Full magazines queue on a chain conveyor, and this small part holds the first one back until the lift is ready. It rides on an air cylinder with 10 mm of stroke, whose rod ends in an M5 thread 6 mm long. From the cylinder's front face upward there is a guide with a 12.2 mm bore, 25 mm long. The deck's cover has its top at 37 mm, and magazines slide by with their undersides at 42. When retracted, nothing may stand above the cover. The chains press a 25 kg magazine against it with about 61 N, many times a day. We make 200 machines a year, with one in each.

The guide sets the diameter at 12 mm and the cover sets the length at 37 mm. Retracted, the pin is flush with the cover and 5 mm below the magazines. Raised by 10, it stands 5 mm above their undersides, and 15 mm of it stays in the guide, which takes the side load off the piston rod.

The magazine bears about 19 mm above the guide's mouth, so the bending stress is 61 × 19 / (π × 12³/32) = 7 MPa. Strength isn't the issue; rubbing and knocks are. That is why I turn it from C45 and blacken it.

The lower end has an M5 thread 8 mm deep for the 6 mm rod end. The tap drill stops at 10.4 mm, so the pin is solid where it bends. A 1 mm chamfer at the top helps it rise past an edge.

The model, in CadQuery:

```python
"""Stop pin."""

import cadquery as cq

PITCH = {3: 0.5, 4: 0.7, 5: 0.8, 6: 1, 8: 1.25, 10: 1.5, 16: 2}
CORE = {3: 2.5, 4: 3.3, 5: 4.2, 6: 5, 8: 6.8, 10: 8.5, 16: 14}
FLANGE_H = 11
COVER_Z = 92
TIE_T = 6
STOP_PIN_D = 12
COMPACT_L = 38


def blind_taps(d, depth):
    """Blind threads: the tap drill goes three pitches deeper."""
    thread = cq.Workplane("XY").circle(d / 2).extrude(depth)
    drill = cq.Workplane("XY").circle(CORE[d] / 2).extrude(depth + 3 * PITCH[d])
    return thread.union(drill)


r, top = STOP_PIN_D / 2, COVER_Z - FLANGE_H - TIE_T - COMPACT_L

result = (
    cq.Workplane("XY")
    .circle(r)
    .extrude(top)
    .faces(">Z")
    .edges()
    .chamfer(1)
    .cut(blind_taps(5, 8))
)
```
